A 7 mm round lead leaves the side of a pump housing, and a tug on it must not reach the solder joints inside. A rubber sleeve, 11 by 7 by 5 mm, grips the lead when it is squeezed endways. Your part does the squeezing.

The aluminium housing has an M12 x 1 thread, 14 mm deep from a spot face 14.5 mm wide. Behind the thread the hole goes on at 11 mm for another 4.4 mm to a shoulder, and the sleeve lies there. The spot face is sunk about 1 mm into the housing's round side. The sleeve should be squeezed the same in every pump, about an eighth of its length, without a torque wrench.

The part is threaded on the lead before the plug is fitted and tightened last, with an ordinary spanner. Indoor use, 1,500 a year.

To squeeze every sleeve alike, I let the screw's head be the stop. The shank is 14 mm long, so when the head meets the spot face its end stands exactly where the 4.4 mm pocket begins. The 5 mm sleeve is then 12% shorter.

A 7.5 mm hole runs right through for the lead, with a 0.7 mm chamfer at the outer end so the jacket isn't cut. The first 1.5 mm of the shank is a plain 10.6 mm nose, which pushes the rubber without a thread chewing it. A 2 mm relief under the head lets the screw go fully home.

The head is 14 mm across and 4 mm high. Its lowest millimetre sits in the spot face; the upper 3 mm has flats 12 mm apart for the spanner.

At nose and relief the wall is only 1.55 mm, so I turn the screw from 304 stainless steel.

The part in build123d (millimetres):

```python
"""Gland screw."""

from build123d import *

BREAK, LEAD_IN, RELIEF = 0.3, 0.7, 2
GLAND_D, GLAND_L, GLAND_NOSE, GLAND_HEAD_D, GLAND_HEAD_H, GLAND_FLATS, GLAND_FLAT_H = 12, 14, 1.5, 14, 4, 12, 3  # M12 x 1
LEAD_HOLE_D = 7.5
GLAND_NECK_D = GLAND_D - 1.4
GLAND_SCREW = (
    [(GLAND_NECK_D, -GLAND_L), (GLAND_NECK_D, GLAND_NOSE - GLAND_L), (GLAND_D, GLAND_NOSE - GLAND_L, BREAK), (GLAND_D, -RELIEF),
     (GLAND_NECK_D, -RELIEF), (GLAND_NECK_D, 0), (GLAND_HEAD_D, 0), (GLAND_HEAD_D, GLAND_HEAD_H, BREAK)],
    [(LEAD_HOLE_D, -GLAND_L), (LEAD_HOLE_D, GLAND_HEAD_H, LEAD_IN)])
DOWN = (Align.CENTER, Align.CENTER, Align.MAX)


def half_section(outside, inside):
    corners = outside + inside[::-1]
    with BuildSketch(Plane.XZ) as half:
        Polygon(*[(d / 2, z) for d, z, *_ in corners], align=None)
        for d, z, size in (corner for corner in corners if len(corner) == 3):
            chamfer(half.vertices().sort_by_distance((d / 2, z))[0], size)
    return half.sketch


with BuildPart() as screw:
    revolve(half_section(*GLAND_SCREW))
    with Locations((0, 0, GLAND_HEAD_H)), GridLocations(0, GLAND_FLATS + GLAND_HEAD_D, 1, 2):
        Box(GLAND_HEAD_D, GLAND_HEAD_D, GLAND_FLAT_H, align=DOWN, mode=Mode.SUBTRACT)

result = screw.part
```
